One side of a flat drawer that slides on a box's bottom panel. That panel is height zero, and widths count from this piece's outer face.

- The box's side walls are 444 mm apart, and the drawer should have about 0.5 mm of play a side. Ledges above it start at 16 mm.
- From the drawer front to the box's back wall there are 298 mm; 1 mm must stay free at the back.
- Cross rails, 10 mm thick, end 4 mm from the outer face, at both ends of the drawer.
- Floor: 3 mm thick, top at 4 mm, edge 4.3 mm in.
- A loose glass plate, 2 mm thick and 0.62 kg, lies on the floor with its edge 8 mm in. It slides out backward, and must not lift.
- Load: half the drawer's 9.4 N, sliding now and then.
- 3,000 a year, two per drawer.

The glass decides the section. It must be held down along its edge yet slide backward, so a groove 4 mm deep runs above the floor, from 4 to 6.3 mm. The plate reaches 3 mm into it with 0.3 mm of height to spare.

Below the groove, a rebate 7 mm deep takes the floor, which is glued up against a 3 mm shoulder. A 4 mm lip of wood remains outside it, and the drawer runs on that.

The piece is cedar, 297 x 15.5 x 11 mm, grain lengthwise. It clears the ledges by 0.5 mm. At both ends the inner 7 mm are cut away for 10 mm of length, so the cross rails lie in rebates with glue on two faces.

All the cuts run right through, and a router makes them from straight fences. Without stopped cuts or a left and a right hand, one piece serves both sides.

The part in OpenSCAD (millimetres):

```openscad
// Drawer side. Heights count from the underside of the box's 3 mm bottom panel; the drawer slides on its top, at 3.

$fn = 96;

DEPTH = 320;
WALL = 11;
SILL = 19;                                  // underside of the front wall
FIT = 0.3;
PLY = 3;
PLAY = 0.5;
INNER_D = DEPTH - 2 * WALL;
RAIL = 10;
DRAWER_D = INNER_D - 2 * PLAY;
DRAWER_TOP = SILL - PLAY;
DRAWER_REBATE = 7;
GLASS = 2;
GLASS_GROOVE = 4;                           // in sides and front rail; the glass slides out under the back rail
FLOOR_PLAY = 1;                             // under the floor, which sags with the glass on it
FLOOR_TOP = 2 * PLY + FLOOR_PLAY;
GROOVE_TOP = FLOOR_TOP + GLASS + FIT;

eps = 0.01;

// Section with the floor rebate and the glass groove
module side() {
    rotate([90, 0, 90])
        linear_extrude(DRAWER_D, center = true)
            polygon([
                [0, PLY],
                [WALL - DRAWER_REBATE, PLY],
                [WALL - DRAWER_REBATE, FLOOR_TOP],
                [WALL - GLASS_GROOVE, FLOOR_TOP],
                [WALL - GLASS_GROOVE, GROOVE_TOP],
                [WALL, GROOVE_TOP],
                [WALL, DRAWER_TOP],
                [0, DRAWER_TOP],
            ]);
}

// Rebates for the rails at both ends
module rebates() {
    for (m = [0, 1])
        mirror([m, 0, 0])
            translate([DRAWER_D / 2 - RAIL, WALL - DRAWER_REBATE, 0])
                cube([RAIL + eps, DRAWER_REBATE + eps, DRAWER_TOP + eps]);
}

difference() {
    side();
    rebates();
}
```
